The elbow of a 50 kg robot arm joins the link to the forearm and holds four motors and two reducers. Datum: the elbow axis and the arm's middle plane; the forearm's line lies in that plane, 170 mm above the axis. On the axis, a reducer (pilot Ø166, flange Ø204, eighteen M8 on Ø186) seats 122 mm to the link's side, and a motor (pilot Ø110, four M8 on Ø145) seats 56 mm to that side, facing away. On the forearm's line, a reducer (pilot Ø156, twenty-four M6 on Ø174) seats 243 mm forward, and a Ø32 bearing 96 mm forward. Three motors (pilot Ø95, four M6 on Ø115) seat 72 mm forward, from behind: two 76.5 mm from the line, 43° above level on either side, one 51 mm below it. The elbow turns 290° on the link; 1° past either end, a pair of rubber buffers on the link, 166 mm from the axis and 144 mm to the link's side, meets a stop block. Two M6 hold a cable ledge 171 mm forward, and two M5 a cable guard 100 mm above the forearm's line. Peak torque about the axis is 3,100 N·m. Gears run in grease; 300 a year.

Six drive units at right angles have to share one stiff, grease-tight body, so this is a single ductile iron casting. Sand cores form the gear rooms, and its seats are machined from four sides. Six motor screws go through into grease, the elbow motor's four and the lower rear motor's upper two, and thread lock seals them.

A drum round the elbow axis takes the reducer. Each of its eighteen screws sees 3,100 / (18 × 0.093) = 1.85 kN, which clamping friction carries. The motor's pilot opposite is bored through in the same set-up, so the sun gear on its shaft runs true.

A snout along the forearm's line holds the second reducer. Its pilot and the Ø32 bearing seat are bored from the front in one holding, which keeps the shafts inside it straight. The three rear motors share one plate about 25 mm thick. In each upper motor's seat, the screw hole nearest the forearm's line lies beside the bearing seat. Drilled 16 mm deep for an M6 × 20 screw, it would run 2.6 mm past the floor of that seat, with only 0.6 mm of iron between them that the tap can break. So the rear motors' blind holes are 11 mm deep with 8 mm of thread, which leaves 2.4 mm of iron. Through the motors' 10 mm flanges, M6 × 16 screws grip 6 mm, one diameter, which is enough in ductile iron. The arm's designer is asked to fit this length in all twelve holes, since M6 × 20 would bottom in the blind ones. Ribs and a side cheek tie plate, snout and drum together, and bulges on the snout make room for the upper pinions.

The part in build123d (millimetres):

```python
"""Elbow housing. The elbow axis, A3, is y, with the link toward -y; the forearm's line, A4, points forward to -x. A5 and A6 are the wrist's axes, whose motors sit here."""

import math
from collections import namedtuple
from functools import cache
from build123d import *

FORE_UP = 170
A3_RANGE = (-80, 210)
OVERRUN = 1  # the link's buffers meet the stop block this far beyond the range
STOCK = 3  # on the machined faces of castings
FACE_MILL_R = 31.5  # corners of seats that lie beside a high wall
LEAD = 0.5  # lead-in chamfer
BORING_HEAD, MILL_PLAY = 100, 0.02  # wider bores are milled round, to the middle of H7
ZERO_HOLE, ZERO_DEPTH = 4, 7  # two such holes lie in one plane when an axis is at zero, and take the pins of its gauge
Buffer = namedtuple("Buffer", "d h m stud")
SMALL_BUFFER = Buffer(25, 20, 6, 12)
PITCH = {3: 0.5, 4: 0.7, 5: 0.8, 6: 1, 8: 1.25, 10: 1.5, 12: 1.75, 16: 2, 20: 2.5}
TAP_DRILL = {3: 2.5, 4: 3.3, 5: 4.2, 6: 5, 8: 6.8, 10: 8.5, 12: 10.2, 16: 14}


def around(r, angles):
    return [(r * math.cos(math.radians(a)), r * math.sin(math.radians(a))) for a in angles]


def ring(r, count, start=0):
    return around(r, [start + 360 * k / count for k in range(count)])


def clusters(r, middles, steps):
    return around(r, [middle + step for middle in middles for step in steps])


def corners(x, y):
    return [(x, y), (-x, y), (-x, -y), (x, -y)]


def oblong(x0, x1, y0, y1):
    return [(x0, y0), (x1, y0), (x1, y1), (x0, y1)]


LEDGE_SCREWS = [-20, 20]
A3_CLUSTERS = (90, 210, 330)
A3_SCREWS = clusters(64, A3_CLUSTERS, (-32, -16, 0, 16, 32)) + clusters(47, A3_CLUSTERS, (-20, 20))
LUG3_R = 166
LUG3_Y = -144
LUG3_W = 60
ELBOW_R, ELBOW_FACE, A3_SEAT, A3_MOTOR_Y = 128, -138, -122, -56
CHEEK_Y, CHEEK_T = -128, 14
MOTOR_X, MOTOR_PLATE_T = -72, 22
SNOUT_X, SNOUT_R, CHAMBER_R = -243, 95, 80
FLARE_R, BLOCK_Y, CHIN_X, CHIN_AT = 142, -156, -171, (-42, 62)
TOP_PAD, TOP_PAD_HOLES = 109, [(x, y) for y in (20, -20) for x in (-138, -110)]
GUARD_PAD, LEAD_GUARD_SCREWS = 100, [(-162, 60), (-138, 60)]
WRIST_MODULE = 1.5
A4_TEETH, A5_TEETH, A6_TEETH = (72, 30), (60, 42), (40, 28)  # wheel, pinion
A4_ANGLE, A5_ANGLE, A6_ANGLE = 137, 43, 270  # where the motors stand round the forearm's line
A4_MOTOR_AT, A5_MOTOR_AT, A6_MOTOR_AT = (around(WRIST_MODULE * sum(teeth) / 2, [angle])[0] for teeth, angle in ((A4_TEETH, A4_ANGLE), (A5_TEETH, A5_ANGLE), (A6_TEETH, A6_ANGLE)))
TAIL_X, WAVE_H = -96, 1.6  # a sprung bearing in the motor plate carries the tail of the long shafts, and preloads their bearings
ADAPTER_SCREWS = ring(41, 12, 15)
A4_ZERO_X = (-212, -290)
Key = namedtuple("Key", "w h length sunk hub square", defaults=[False])  # DIN 6885: depth in the shaft and in the hub; form B has square ends
Plug = namedtuple("Plug", "thread pitch body length")
M23 = Plug(23, 1, 28, 66)
Motor = namedtuple("Motor", "frame length flange pilot circle screw shaft reach key cap gap stator torque rpm top brake kg plug")  # gap: the rotor's diameter
ELBOW_MOTOR = Motor(130, 235, 12, 110, 145, 8, 24, 55, Key(8, 7, 36, 4, 3.3), 122, 66, 106, 14.3, 2000, 3000, 20, 13, M23)
WRIST_MOTOR = Motor(100, 212, 10, 95, 115, 6, 19, 40, Key(6, 6, 25, 3.5, 2.8), 96, 50, 82, 4.77, 3000, 5000, 8, 6, M23)
MOTOR_SPIGOT = 5
Reducer = namedtuple("Reducer", "pilot pilot_l flange flange_t body body_l hub face screw holes taps ratio oring rated kg")
A3_REDUCER = Reducer(166, 36, 204, 16, 168, 34, 156, 42, 8, ring(93, 18), [(A3_SCREWS, 10, 20)], 120, (168, 2), 1250, 13)
A4_REDUCER = Reducer(156, 36, 190, 14, 158, 36, 140, 43, 6, ring(87, 24), [(ADAPTER_SCREWS, 8, 16)], 31, (158, 2), 265, 8.5)
MOTOR_CORD = 1.5
GROOVE_DEPTH, GROOVE_WIDTH = 0.78, 1.35
Bearing = namedtuple("Bearing", "name bore outside width")
B6001, B6002, B6202, B6802, B6901, B6902 = (Bearing(f"BEARING {number}", *sizes) for number, *sizes in (
    (6001, 12, 28, 8), (6002, 15, 32, 9), (6202, 15, 35, 11), (6802, 15, 24, 5), (6901, 12, 24, 6), (6902, 15, 28, 7)))


def top(z, x=0, y=0):
    return Plane((x, y, z), (1, 0, 0), (0, 0, 1))


def near(y, x=0, z=0):
    return Plane((x, y, z), (1, 0, 0), (0, -1, 0))


def far(y, x=0, z=0):
    return Plane((x, y, z), (1, 0, 0), (0, 1, 0))


def front(x, y=0, z=0):
    return Plane((x, y, z), (0, -1, 0), (-1, 0, 0))


def rear(x, y=0, z=0):
    return Plane((x, y, z), (0, 1, 0), (1, 0, 0))


def flank(radius, angle, y, way, x=0, z=0):
    """A face that lies along a radius about a y axis, and looks round it one way or the other."""
    c, s = math.cos(math.radians(angle)), math.sin(math.radians(angle))
    return Plane((x + radius * c, y, z + radius * s), (c, 0, s), (-way * s, 0, way * c))


def radial(at, radius, angle):
    """A face that looks outward from the normal of another."""
    x, y = around(1, [angle])[0]
    out = at.x_dir * x + at.y_dir * y
    return Plane(at.origin + out * radius, at.z_dir, out)


Feature = namedtuple("Feature", "kind name at size")
FEATURES = []


def listed(kind, name, at, **size):
    FEATURES.append(Feature(kind, name, at, size))


def chamfered(profile):
    """A profile's points; a third number breaks that corner by so much."""
    points = []
    for before, corner, after in zip([profile[-1], *profile], profile, [*profile[1:], profile[0]]):
        ends = [(Vector(*other[:2]) - Vector(*corner[:2])).normalized() * corner[2] for other in (before, after)] if len(corner) > 2 else [Vector()]
        points += [(corner[0] + end.X, corner[1] + end.Y) for end in ends]
    return points


def outline(points, radius=0):
    """A polygon with round corners; a third number gives a corner a radius of its own."""
    with BuildSketch() as shape:
        with BuildLine():
            Polyline(*[p[:2] for p in points], close=True)
        make_face()
        for p in points:
            if r := p[2] if len(p) > 2 else radius:
                fillet(shape.vertices().sort_by_distance((*p[:2], 0))[0], r)
    return shape.sketch


def revolved(profile, at=Plane.XY, mode=Mode.ADD, cast=False):
    """Revolves (radius, height) about the normal of a face. A third number chamfers a corner, or rounds a cast one."""
    section = at.location * Plane.XZ.location * outline(profile if cast else chamfered(profile))
    return revolve(section, Axis(at.origin, at.z_dir), mode=mode)


def raised(at, shape, height, radius=0, mode=Mode.ADD):
    """Extrudes a sketch, or a polygon's points, from a face."""
    sketch = outline(shape, radius) if isinstance(shape, list) else shape
    return extrude(at.location * sketch, height, dir=at.z_dir, mode=mode)


def padded(at, points, height, radius, edge):
    """A cast pad, rib or wall, whose edges are round."""
    solid = raised(at, points, height, radius, Mode.PRIVATE).solid()
    add(solid.fillet(edge, solid.edges().filter_by(at)))


def blend(radius):
    """Fills the seam that the last feature has left."""
    fillet(edges(Select.NEW), radius)


def rod(at, d, z0, z1, points=((0, 0),), mode=Mode.ADD):
    add([Solid.make_cylinder(d / 2, z1 - z0, Plane(at.from_local_coords((x, y, z0)), at.x_dir, at.z_dir)) for x, y in points], mode=mode)


def sunk(at, points, profile):
    """Cuts one round shape at each point of a face."""
    tool = Solid.revolve(Face(Wire.make_polygon([(r, 0, z) for r, z in profile])), 360, Axis.Z)
    add([tool.moved(at.location * Pos(*point)) for point in points], mode=Mode.SUBTRACT)


def cored(core):
    """The rooms of a casting, with the prints by which their cores lie in the mould."""
    listed("core", "", Plane.XY, shape=core.part)


def faced(name, at, d, above=2 * STOCK, walled=False):
    listed("round", name, at, d=d, depth=0, above=above, lead=0, fit=False, walled=walled)
    rod(at, d, 0, above, mode=Mode.SUBTRACT)


def bored(name, at, d, depth, lead=LEAD, fit=False):
    listed("round", name, at, d=d, depth=depth, above=0, lead=lead, fit=fit or bool(lead))
    mouth = [(d / 2, -lead), (d / 2 + lead, 0), (0, 0)] if lead else [(d / 2, 0), (0, 0)]
    sunk(at, [(0, 0)], [(0, -depth), (d / 2, -depth), *mouth])


def milled(name, at, points, radius=10, above=2 * STOCK):
    """Clears a polygon down to a face."""
    shape = outline(points, radius)
    listed("pocket", name, at, points=points, shape=shape, above=above, radius=radius)
    raised(at, shape, above, mode=Mode.SUBTRACT)


def tapped(name, at, points, m, depth, through=0, pitch=None):
    """Threads of a depth; the tap drill goes three pitches further, or through."""
    core = m - pitch if pitch else TAP_DRILL[m]
    pitch = pitch or PITCH[m]
    reach = through + 1 if through else depth + 3 * pitch
    listed("thread", name, at, points=points, m=m, pitch=pitch, core=core, depth=depth, reach=reach, through=through)
    end = [(0, -reach), (m / 2, -reach)] if depth == through else [(0, -reach - 0.3 * core), (core / 2, -reach), (core / 2, -depth), (m / 2, -depth)]
    sunk(at, points, [*end, (m / 2, 0.5), (0, 0.5)])


def zero_hole(name, at):
    """Drilled and reamed in the piece's jig."""
    listed("gauge", f"{name} zero gauge", at, points=[(0, 0)], d=ZERO_HOLE, depth=ZERO_DEPTH - 1)
    sunk(at, [(0, 0)], [(0, -ZERO_DEPTH - 0.3 * ZERO_HOLE), (ZERO_HOLE / 2, -ZERO_DEPTH), (ZERO_HOLE / 2, 0.5), (0, 0.5)])


def piloted(name, at, d, depth, lead=LEAD):
    """The bore for the pilot of a bought unit."""
    bored(name, at, d + MILL_PLAY * (d > BORING_HEAD), depth, lead, fit=True)


def motor_seat(name, at, motor, lead=0.3, wall=0):
    """The bore for a motor's pilot, with an O-ring round it. Where the shaft carries a sun gear, it is cut through the wall in the set-up of the reducer's seat."""
    bored(f"O-ring of the {name}", at, round(motor.pilot + 2 * GROOVE_WIDTH * MOTOR_CORD, 1), GROOVE_DEPTH * MOTOR_CORD, 0)
    mouth = at.offset(-GROOVE_DEPTH * MOTOR_CORD)
    if wall:
        piloted(f"pilot of the {name}", Plane(at.offset(-wall).origin, at.x_dir, -at.z_dir), motor.pilot, wall + STOCK + 1, 0)
    piloted(f"pilot of the {name}", mouth, motor.pilot, MOTOR_SPIGOT, lead)


def grease_ports(ports, m=10):
    """Each is a face, and the wall behind it."""
    for at, wall in ports:
        tapped("grease port", at, [(0, 0)], m, min(wall, 12), wall, pitch=1)


def motor_holes(motor):
    return ring(motor.circle / 2, 4, 45)


def moved(points, by):
    return [(x + by[0], y + by[1]) for x, y in points]


ELBOW_PORTS = [(near(-102, -190, FORE_UP), 22), (far(SNOUT_R - 0.3, -190, FORE_UP), 14), *((radial(near(-80), ELBOW_R - 2.7, angle), 48) for angle in (270, 330))]
LUG3_REACH = LUG3_W / 2 + SMALL_BUFFER.h
STOP_FACES3 = [flank(LUG3_R, 270 + end - way * OVERRUN, LUG3_Y, way).offset(-LUG3_REACH) for end, way in zip(A3_RANGE, (1, -1))]
WRIST_MOTORS_AT = [A4_MOTOR_AT, A5_MOTOR_AT, A6_MOTOR_AT]
WRIST_MOTOR_SCREWS = [p for y, z in WRIST_MOTORS_AT for p in moved(motor_holes(WRIST_MOTOR), (-y, FORE_UP + z))]
PLATE_HOLES, DRUM_HOLES = [WRIST_MOTOR_SCREWS[k] for k in (0, 5, 8, 9)], [A3_REDUCER.holes[k] for k in (0, 4, 12, 15)]


def stop_block(inner, outer):
    """The sector between the two faces that the A3 buffers meet."""  # its length follows from the range
    (a, b), (c, d) = ([(p.X, p.Z) for p in (face.from_local_coords((math.sqrt(r**2 - LUG3_REACH**2) - LUG3_R, 0, 0)) for r in (inner, outer))] for face in STOP_FACES3)
    with BuildSketch() as sector:
        with BuildLine():
            Polyline(a, b)
            RadiusArc(b, d, outer)
            Polyline(d, c)
            RadiusArc(c, a, -inner)
        make_face()
    return sector.sketch


@cache
def elbow_casting():
    with BuildPart() as part:
        axis, plate_x, back = front(0, 0, FORE_UP), MOTOR_X - MOTOR_PLATE_T - 4, A3_MOTOR_Y - 2
        # Drum of the A3 reducer, with a skirt round the front of its motor
        revolved([(0, ELBOW_FACE - STOCK), (ELBOW_R - 14, ELBOW_FACE - STOCK), (ELBOW_R - 1, CHEEK_Y - 2, 8), (ELBOW_R, CHEEK_Y + 12),
                  (ELBOW_R - 4, back), (84, back), (83, A3_MOTOR_Y + STOCK), (0, A3_MOTOR_Y + STOCK)], far(0), cast=True)
        skirt = far(0).location * Rot(0, 0, 85) * Plane.XZ.location * outline([(ELBOW_R - 15, back - 6), (ELBOW_R - 4.5, back - 6), (116, 20, 4), (106, 20, 4)])
        revolve(skirt, Axis.Y, 125)
        # Cheek and motor plate
        raised(near(CHEEK_Y + CHEEK_T), [(plate_x, 60, 0), (plate_x, 264, 4), (MOTOR_X, 264, 6), (-24, 212, 30), (24, 208, 40), (102, 74, 0), (0, 0, 0)], CHEEK_T)
        blend(4)
        flare = far(0).location * Rot(0, 0, -140) * Plane.XZ.location * outline([(ELBOW_R - 8, ELBOW_FACE + 1), (FLARE_R, CHEEK_Y), (FLARE_R, CHEEK_Y + CHEEK_T), (ELBOW_R - 8, CHEEK_Y + CHEEK_T)])
        revolve(flare, Axis.Y, 88)
        raised(rear(plate_x), [(CHEEK_Y + 1, 60, 0), (58, 66), (58, 100), (112, 160), (112, 276), (-108, 276), (CHEEK_Y + 1, 262, 0)], MOTOR_X + STOCK - plate_x, 8)
        # Snout, with bulges over the upper pinions
        revolved([(0, -SNOUT_X + STOCK), (SNOUT_R, -SNOUT_X + STOCK), (SNOUT_R, 222), (SNOUT_R - 1.5, 221), (SNOUT_R + 1, 170), (SNOUT_R + 6, -plate_x - 2), (0, -plate_x - 2)], axis)
        blend(4)
        for (y, z), reach in ((A4_MOTOR_AT, 186), (A5_MOTOR_AT, 152)):
            revolved([(0, -plate_x - 1), (47, -plate_x - 1), (43, reach, 16), (0, reach)], front(0, -y, FORE_UP + z), cast=True)
            blend(4)
        # Chin between snout and drum, and the ribs
        chin = [(10, -120, -138, -100), (122, -110, -196, -80), (152, -97, -150, -80)]
        loft([top(z).location * outline([(side, CHEEK_Y + 1), (nose, -48, 12), (nose, 20, 8), (tail, 20), (tail, CHEEK_Y + 1)]) for z, side, nose, tail in chin], ruled=True)
        raised(front(-110), oblong(-CHIN_AT[0] - 36, -CHIN_AT[0] + 36, CHIN_AT[1] - 42, 90), -CHIN_X - 110, 5)
        for z, reach, nose in ((FORE_UP, -158, -108), (250, -146, -84)):
            padded(top(z - 7), [(plate_x + 8, CHEEK_Y + 2), (plate_x - 6, CHEEK_Y + 2), (reach, nose), (reach, -50), (plate_x + 8, -50)], 14, 5, 3)
        # Pads and the stop block
        padded(near(-85, -190, FORE_UP), corners(18, 18), 17, 5, 2)
        blend(4)
        padded(top(FORE_UP + 80), oblong(-198, -182, -32, 32), 27, 7.5, 2)
        blend(4)
        raised(top(FORE_UP + 80), oblong(-150, plate_x + 2, -50, 50), TOP_PAD - 80, 6)
        blend(2)
        padded(top(FORE_UP + GUARD_PAD - 12), oblong(-172, -128, 44, 68), 12, 4, 1)
        loft([near(y).location * stop_block(*radii) for y, radii in ((BLOCK_Y, (129, 197)), (CHEEK_Y + 2, (123, 197)), (-62, (110, 123)))], ruled=True)
        padded(flank(ELBOW_R, -84, -105, 1), oblong(-12, 11, -14, 14), 34, 4, 2)
        # Gear rooms
        with BuildPart(mode=Mode.SUBTRACT) as core:
            revolved([(0, 264), (A4_REDUCER.pilot / 2 - STOCK, 264), (A4_REDUCER.pilot / 2 - STOCK, 206), (CHAMBER_R + 2, 196), (CHAMBER_R + 6, 104, 5),
                      (CHAMBER_R - 2, -plate_x - 3, 5), (0, -plate_x - 3)], axis, cast=True)
            for (y, z), r, reach in zip(WRIST_MOTORS_AT, (36, 36, 27), (175, 141, 122)):
                revolved([(0, 60), (37, 60), (37, 80), (r, 82), (r - 1, reach, 8), (0, reach)], front(0, -y, FORE_UP + z), cast=True)
            revolved([(0, -160), (A3_REDUCER.flange / 2 - 2, -160), (A3_REDUCER.flange / 2 - 2, A3_SEAT - STOCK), (A3_REDUCER.pilot / 2 - STOCK, A3_SEAT - STOCK),
                      (A3_REDUCER.pilot / 2 - STOCK, -76, 4), (51, -75), (51, -40), (0, -40)], far(0), cast=True)
        cored(core)
        rod(axis, B6002.outside + 12, -plate_x - 4, -TAIL_X + STOCK)
    return part.part


with BuildPart() as part:
    add(elbow_casting())
    faced("face of the drum", near(ELBOW_FACE), 2 * ELBOW_R - 16)
    bored("room of the A3 reducer's flange", near(ELBOW_FACE), A3_REDUCER.flange + 2, A3_SEAT - ELBOW_FACE, 0)
    piloted("pilot of the A3 reducer", near(A3_SEAT), A3_REDUCER.pilot, A3_REDUCER.pilot_l + 2)
    tapped("A3 reducer screws", near(A3_SEAT), [p for p in A3_REDUCER.holes if p not in DRUM_HOLES], 8, 17)
    tapped("A3 reducer screws", near(A3_SEAT), DRUM_HOLES, 8, 17, A3_MOTOR_Y - 2 - A3_SEAT)
    grease_ports(ELBOW_PORTS)
    faced("seat of the A3 motor", far(A3_MOTOR_Y), 170, walled=True)
    motor_seat("A3 motor", far(A3_MOTOR_Y), ELBOW_MOTOR, wall=21)
    tapped("A3 motor screws", far(A3_MOTOR_Y), motor_holes(ELBOW_MOTOR), 8, 16, 21)
    snout = front(SNOUT_X, 0, FORE_UP)
    faced("face of the snout", snout, 2 * SNOUT_R + 6)
    piloted("pilot of the A4 reducer", snout, A4_REDUCER.pilot, A4_REDUCER.pilot_l + 8)
    faced("boss of the tail bearing", front(TAIL_X, 0, FORE_UP), B6002.outside + 16)
    bored("seat of the tail bearing", front(TAIL_X, 0, FORE_UP), B6002.outside, B6002.width + WAVE_H)
    tapped("A4 reducer screws", snout, A4_REDUCER.holes, 6, 14)
    tapped("ledge screws", front(CHIN_X), [(-CHIN_AT[0] + x, CHIN_AT[1] - 28) for x in LEDGE_SCREWS], 6, 12)
    milled("seat of the upper motors", rear(MOTOR_X), oblong(-112, 185, 167, 290), FACE_MILL_R, STOCK + 1)
    milled("seat of the lower motor", rear(MOTOR_X), oblong(-52, 185, 45, 205), FACE_MILL_R, STOCK + 1)
    for y, z in WRIST_MOTORS_AT[:2]:
        motor_seat("upper motor", rear(MOTOR_X, -y, FORE_UP + z), WRIST_MOTOR)
    motor_seat("lower motor", rear(MOTOR_X, 0, FORE_UP + A6_MOTOR_AT[1]), WRIST_MOTOR, 0)  # no lead-in beside the drum
    tapped("wrist motor screws", rear(MOTOR_X), [p for p in WRIST_MOTOR_SCREWS if p not in PLATE_HOLES], 6, 8)  # for M6 x 16: two of them end beside the tail bearing's seat
    tapped("wrist motor screws", rear(MOTOR_X), PLATE_HOLES, 6, 13, MOTOR_PLATE_T + 4)
    tapped("holes for the user's fittings", top(FORE_UP + TOP_PAD), TOP_PAD_HOLES, 6, 10)
    tapped("lead guard screws", top(FORE_UP + GUARD_PAD), LEAD_GUARD_SCREWS, 5, 7.5)
    zero_hole("A3", radial(near(-100), ELBOW_R - 1.1, 0))
    zero_hole("A4", far(SNOUT_R - 1, A4_ZERO_X[0], FORE_UP))

result = part.part
```
